Our robot charges by driving its nose against two sprung contacts at 58.4 V and 10 A. Its own contacts must be held in the painted steel front cover and insulated from it.

The cover is 1 mm thick, with an opening of 84.3 x 16.3 mm, fully rounded at both ends. From the middle of that opening the contacts sit 33 mm to each side. Each is a turned piece with a 14 mm head outside. Behind the head comes a knurled shank, 6.58 mm in diameter and 4.5 long, then an M5 stud that takes nuts from inside against a separate backing plate. The contact must not turn while its nuts are tightened.

The dock presses each contact with 20 N. Nothing may stand more than 12 mm out from the cover, contacts included. Dry rooms, wiped with alcohol. 300 a year.

Insulation and a grip on the knurl both ask for a tough plastic. Acetal machines cleanly, resists alcohol, and lets a knurl bite without cracking.

The outer plate is 92 x 24 mm and 4 mm thick. It laps the cover by about 4 mm all round, which takes the dock's 20 N per contact straight into the steel. From a contact's head to the cover, the way over the surface is 5 mm to the plate's rim and 4 mm down its side.

A spigot of 84 x 16 mm centres the block in the opening. It is 0.8 mm deep, less than the cover's 1 mm, so the nuts clamp the steel and not the spigot. The holes are 6.5 mm, a press fit of 0.08 mm on the knurl. With contacts in, it stands out 7 mm. At 300 a year it is milled from sheet; a mould would not pay.

The part in CadQuery (millimetres):

```python
"""Contact block."""

import cadquery as cq

COVER_T = 1
CONTACT_PITCH = 66
CONTACT_HOLE = 6.5
CONTACT_PLATE = (92, 24)
CONTACT_SPIGOT = (84, 16)
CONTACT_PLATE_T = 4

plate = cq.Workplane("XY").slot2D(*CONTACT_PLATE).extrude(CONTACT_PLATE_T)
spigot = cq.Workplane("XY").slot2D(*CONTACT_SPIGOT).extrude(-0.8 * COVER_T)
bores = (
    cq.Workplane("XY", origin=(0, 0, -COVER_T))
    .rarray(CONTACT_PITCH, 1, 2, 1)
    .circle(CONTACT_HOLE / 2)
    .extrude(COVER_T + CONTACT_PLATE_T)
)

result = plate.union(spigot).cut(bores)
```
